Design the lid of a quadcopter body, 2,000 a year. It ties four hinge blocks together and comes off whenever the owner rewires.

From the plate's centre (x right, y forward), the blocks lie on the 45 degree diagonals, with M3 threads 80 and 91 mm out and 11 mm to either side. On each diagonal, 75.5 mm out, a lock post with a 4.95 mm pilot passes through into the block below. A hand on an arm pulls that post outward with 323 N, 3 mm above the plate. A lock hook sweeps past 2.1 mm above the plate's underside.

Deck posts take M3 at (±36, ±49), and a mast takes M3 at (0, 69) or (0, -69). A satellite aerial's foot may sit at (56, -22) or (-56, -22), held by small screws on its diagonals 5.5 to 10 mm from its middle, with a tie for its lead beside it. Outdoor use; mass and cost both count.

The hook leaves 2.1 mm of height, so the sheet is 1.5 mm thick and clears it by 0.6 mm. It is carbon laminate, and routing cuts outline, windows and holes without a tool to pay for.

Each lock post gets a close 5 mm hole, so its pull reaches plate and block by contact and not by screw friction. The 16 block screws have 3.2 mm holes. By an estimate still to be tested, a plate of cheaper phenolic laminate would bear only about 190 N of the 323 N, which is 133 N short. Carbon laminate of the same thickness bears at least twice as much at a hole, so about 380 N by the same estimate, 57 N more than the pull. It has a higher price, and at 1.55 g/cm³ against 1.4 the plate weighs 49 g, 5 g more than in phenolic. Wet carbon corrodes bare aluminium, so any aluminium post that stands on the plate needs anodising.

Mass comes out where no screw needs the sheet: large windows at both ends and both sides, narrow ones in the wings, and a small triangle outside each side window. Each aerial position has a cross of four slots, 2.6 mm wide and reaching from 4 to 11.5 mm, so feet of different sizes fit. A 3.2 mm hole 10.5 mm further out takes the tie.

The model, in CadQuery:

```python
"""Upper plate."""

from math import cos, radians, sin
import cadquery as cq

ARM_ANGLES = (45, 135, 225, 315)
HINGE_R = 101  # centre to arm hinge
LOCK_R = 75.5  # centre to lock lever's axis
SHEET = 1.5  # carbon laminate; phenolic is too weak at the lock posts
CLEAR = {2.5: 2.8, 3: 3.2}
PLATE_END = [(13.5, 91, 10), (27.5, 99.5, 20), (58.5, 81, 20), (62, 72, 5), (81.5, 52.5, 2)]
PLATE_WAIST = [(71, 37, 6), (71, -28, 20)]
END_WINDOW = [(-16, 44, 3), (16, 44, 3), (23.5, 58.5, 1.5), (-23.5, 58.5, 1.5)]
WING_WINDOW = [(13, 68.5, 1.2), (29, 68.5, 4), (40, 78.5, 1.5), (33, 82.5, 2), (13, 71.5, 1.2)]
SIDE_WINDOW = [(28, -21, 3), (40, -33, 3), (40, 33, 3), (28, 21, 3)]
PEEP_WINDOW = [(51.5, -6, 1.2), (63.5, -1, 1.2), (51.5, 20, 1.2)]
CENTRE_HOLE_D = 12
RING_R, RING_SLOT, RING_SLOTS = 17.5, (10, 5), 6
MAST_HOLE_Y = 69
AERIAL_X, AERIAL_Y = 56, -22  # upper plate: a cross of slots on each side takes the foot of a satellite aerial
AERIAL_FROM, AERIAL_TO, AERIAL_SLOT_W, AERIAL_TIE_X = 4, 11.5, 2.6, 66.5  # the hole beside it takes a tie for the lead
POST_X = 36
POST_Y = 49
ROOT_SCREW_X, ROOT_SCREW_Y = (-21, -10), 11
LEVER_BORE = 5


def turned(x, y, angle):
    """The point (x, y) turned about the origin."""
    c, s = cos(radians(angle)), sin(radians(angle))
    return x * c - y * s, x * s + y * c


POSTS = [(POST_X, POST_Y), (-POST_X, POST_Y), (-POST_X, -POST_Y), (POST_X, -POST_Y)]
ROOT_SCREWS = [(x, side * ROOT_SCREW_Y) for x in ROOT_SCREW_X for side in (1, -1)]
PLATE_HOLES = [
    *POSTS,
    *[turned(HINGE_R + x, y, a) for a in ARM_ANGLES for x, y in ROOT_SCREWS],
    (0, MAST_HOLE_Y),
    (0, -MAST_HOLE_Y),
]
UPPER_HOLES = [*PLATE_HOLES, *[(side * x, AERIAL_Y) for side in (1, -1) for x in (AERIAL_X, AERIAL_TIE_X)]]


def rounded(corners):
    """A polygon whose corners (x, y, radius) are filleted."""
    outline = cq.Wire.makePolygon([cq.Vector(x, y, 0) for x, y, _ in corners], close=True)
    shape = cq.Sketch().face(outline)
    for x, y, radius in corners:
        shape = shape.reset().vertices(cq.selectors.NearestToPointSelector((x, y, 0))).fillet(radius)
    return shape.reset()


def flipped(corners, sx, sy):
    """Corners mirrored about the axes, still in their sense of rotation."""
    return [(sx * x, sy * y, r) for x, y, r in corners][:: sx * sy]


def half_turn(corners):
    """The same outline twice, half a turn apart."""
    return [rounded(corners), rounded(flipped(corners, -1, -1))]


def centre_blank(end, holes):
    """The plate before the windows at its sides and the aerial slots are cut."""
    right = [*end, *PLATE_WAIST, *flipped(end, 1, -1)]
    plate = cq.Workplane("XY").placeSketch(rounded(right + flipped(right, -1, 1))).extrude(SHEET)
    for window in (END_WINDOW, WING_WINDOW, flipped(WING_WINDOW, -1, 1)):
        plate = plate.cut(cq.Workplane("XY").placeSketch(*half_turn(window)).extrude(SHEET))
    return (
        plate.polarArray(RING_R, 0, 360, RING_SLOTS)
        .slot2D(*RING_SLOT, 90)
        .cutBlind(SHEET)
        .pushPoints([(0, 0)])
        .circle(CENTRE_HOLE_D / 2)
        .cutBlind(SHEET)
        # for the lever posts' pilots
        .polarArray(LOCK_R, ARM_ANGLES[0], 360, len(ARM_ANGLES))
        .circle(LEVER_BORE / 2)
        .cutBlind(SHEET)
        .pushPoints(holes)
        .circle(CLEAR[3] / 2)
        .cutBlind(SHEET)
    )


plate = centre_blank(PLATE_END, UPPER_HOLES).cut(
    cq.Workplane("XY")
    .placeSketch(*half_turn(SIDE_WINDOW), rounded(PEEP_WINDOW), rounded(flipped(PEEP_WINDOW, -1, 1)))
    .extrude(SHEET)
)
for x in (AERIAL_X, -AERIAL_X):
    plate = plate.cut(
        cq.Workplane("XY", origin=(x, AERIAL_Y, 0))
        .polarArray((AERIAL_FROM + AERIAL_TO) / 2, 45, 360, 4)
        .slot2D(AERIAL_TO - AERIAL_FROM, AERIAL_SLOT_W)
        .extrude(SHEET)
    )

result = plate
```
